A toy kitten reacts when a child strokes the top of its head. This part is the pad that the hand touches. Sizes in mm from the neck axis (z up from the head's underside, face toward -y).

- The head's two shells close round it from front and back at y = 0. Their opening is an oval, 11.9 to each side, 25.6 to the front and 12.1 to the back.
- Each shell has a slot on the centre line, 8.2 wide and 1.6 high from z = 72.95, starting at y = -25.8 and y = 12.3 and open out to the shell's wall.
- A copper foil, 16 across and 0.1 thick, is stuck underneath at y = -8 and must sense a hand through the pad.
- The head's crown meets it at about z = 80.7 in front, 82.5 at the sides and 80.5 at the back, and the pad should follow that curve.
- A child must not be able to pull it out.
- 100,000 are needed a year.

The foil has to sense through the pad, which calls for an insulator of thin, even wall. ABS, injection moulded at 1.5 mm, gives that and a smooth touch surface.

The top is part of a sphere of 52 mm radius, with its summit at z = 84.5 above the foil's place. It follows the crown's curve only roughly: its edge stands about 1 mm above the shells round the front, and up to 0.5 mm below them toward the back. The underside follows the same centre, and the foil lies against it without steps. The steps at the edge miss the need to follow the crown. To meet it, the top must take the shells' own outer surface, carried on across the opening, and the underside must lie 1.5 mm inside that surface, which keeps the wall even and the foil's seat smooth.

Two ears, 8 mm wide, 3 mm long and 1.5 mm thick, stand out at the foot, one to the front and one to the back. They slide into the shells' slots as the head closes. After that the pad can't come out, and it needs no screw or glue. The sides narrow upward with draft, and leave 0.1 mm to the opening at the foot.

The model, in CadQuery:

```python
"""Crown pad."""

import math
import cadquery as cq

DRAFT = 0.7  # degrees, on the pad's sides; the hollow has twice as much
SLOPE = math.tan(math.radians(DRAFT))
PAD_HALF, PAD_FRONT, PAD_BACK = 11.8, 25.5, 12  # the crown pad's outline about the seam
PAD_CENTRE, PAD_R, PAD_WALL = (0, -8, 32.5), 52, 1.5
PAD_FOOT, PAD_EAR = 73, (8, 3, 1.5)  # underside; width, reach and thickness of its ears


def ball(centre, radius):
    return cq.Workplane("YZ", origin=centre).sphere(radius)


def oval(angle, n):
    """A point of the unit outline of fullness n: 2 is a circle."""
    c, s = math.cos(angle), math.sin(angle)
    r = (abs(c) ** n + abs(s) ** n) ** (1 / n)
    return c / r, s / r


def curve(points):
    return cq.Edge.makeSpline([cq.Vector(*p) for p in points], parameters=list(range(len(points))))


def pad_prism(more, low, high, grow=0.0):
    """The crown pad's outline, that much larger, drawn along the neck's axis; grow widens it downward."""
    ends = []
    for z in (low, high):
        extra = more + (high - z) * grow
        halves = [
            [
                (c * (PAD_HALF + extra - 0.04 * (deep + extra) * s), side * (deep + extra) * s, z)
                for c, s in (oval(math.pi * k / 12, n) for k in range(13))
            ]
            for side, deep, n in ((-1, PAD_FRONT, 2.4), (1, PAD_BACK, 1.9))
        ]
        ends.append(cq.Wire.assembleEdges([curve(halves[0]), curve(halves[1][::-1])]))
    return cq.Workplane(obj=cq.Solid.makeLoft(ends, True))


def pad_dome(less):
    return ball(PAD_CENTRE, PAD_R - less).intersect(
        pad_prism(
            -0.15 - less,
            PAD_FOOT - bool(less),
            PAD_CENTRE[2] + PAD_R + 1,
            SLOPE if less == 0 else 2 * SLOPE,
        )
    )


ears = (
    cq.Workplane("XY", origin=(0, (PAD_BACK - PAD_FRONT) / 2, PAD_FOOT))
    .box(PAD_EAR[0], PAD_BACK + PAD_FRONT + 2 * PAD_EAR[1], PAD_EAR[2], centered=(True, True, False))
    .edges("|Z")
    .fillet(1)
)

result = pad_dome(0).union(ears).cut(pad_dome(PAD_WALL))
```
